This plate carries a printer's hot end and keeps its upper side cool. About 5 W reaches it through a steel isolator.

Measure from the centre of the plate, y to the rear. It hangs on four M3 studs, 6 mm long, at (±17, ±17). The isolator stands at (-10.5, -10.5): a 7 mm spigot, 4 mm long, under a 10 mm shoulder that a spring presses down with about 16 N. A 2 mm pin rises from the heater block at (-10.5, -3.5) and must stop the block from turning without being gripped. Heater and sensor wires come up near (-2.5, 11). A 25 mm fan stands against the rear edge; its two lower holes are at x = ±10, level with the middle of the plate.

The head above is 42 mm square. 100 a year.

Five watts has to spread from one small seat, so I choose aluminium, 6061-T6. The spigot is 4 mm long, and a 4 mm plate gives it contact over its whole length. That thickness also takes M2.5 threads in the rear edge for the fan, with 0.75 mm of metal above and below them. They are 9 mm deep.

The outline is the head's 42 mm square with 3 mm corners. It is cut flat by laser. The isolator's seat is then reamed to 7 mm, because a laser edge would touch it only in places. The four stud holes are tapped M3, so no nuts are needed underneath.

The pin's hole is 2.2 mm: it stops rotation but leaves the pin free. A window of 14 x 9.5 mm lets the wires up, and it stays 1.75 mm clear of the fan's threads. Two slots of 17 x 4 mm lie beside the seat.

The part in CadQuery (millimetres):

```python
"""Cooling plate."""

import cadquery as cq

HEAD = 42
HEAD_R = 3
HEAD_SCREWS = [(x * 17, y * 17) for x in (-1, 1) for y in (-1, 1)]
HOT_END = (-10.5, -10.5)
COOL_PLATE_T = 4
ISOLATOR = dict(cup=(10, 5), seat=(7, COOL_PLATE_T), neck=(4, 3), thread=(6, 5.5), socket=(5, 8))  # seated in heat paste
BLOCK_PIN_Y = 7
BLOCK_PIN_HOLES = (1.98, 2.2)
HEAD_FAN = (25, 7, 20, 2.8)


def window(x, y, radius):
    return (
        cq.Workplane("XY")
        .center(sum(x) / 2, sum(y) / 2)
        .rect(abs(x[1] - x[0]), abs(y[1] - y[0]))
        .extrude(COOL_PLATE_T)
        .edges("|Z")
        .fillet(radius)
    )


COOL_SLOTS = [(x, -6) for x in (1, 9)]
COOL_WINDOW = ((-7, 7), (5.5, 15))
FAN_THREAD = 9

plate = (
    cq.Workplane("XY")
    .rect(HEAD, HEAD)
    .extrude(COOL_PLATE_T)
    .edges("|Z")
    .fillet(HEAD_R)
)

plate = (
    plate.cut(
        cq.Workplane("XY").pushPoints(HEAD_SCREWS).circle(3 / 2).extrude(COOL_PLATE_T)  # M3
    )
    .cut(
        cq.Workplane("XY")
        .pushPoints([HOT_END])
        .circle(ISOLATOR["seat"][0] / 2)
        .extrude(COOL_PLATE_T)
    )
    .cut(
        cq.Workplane("XY")
        .pushPoints([(HOT_END[0], HOT_END[1] + BLOCK_PIN_Y)])
        .circle(BLOCK_PIN_HOLES[1] / 2)
        .extrude(COOL_PLATE_T)
    )
    .cut(window(*COOL_WINDOW, 3))  # heater and sensor leads
    .cut(
        cq.Workplane("XY").pushPoints(COOL_SLOTS).slot2D(17, 4, 90).extrude(COOL_PLATE_T)
    )
    .cut(
        cq.Workplane("XZ", origin=(0, HEAD / 2, COOL_PLATE_T / 2))
        .pushPoints([(-HEAD_FAN[2] / 2, 0), (HEAD_FAN[2] / 2, 0)])
        .circle(2.5 / 2)
        .extrude(FAN_THREAD)  # M2.5
    )
)

result = plate
```
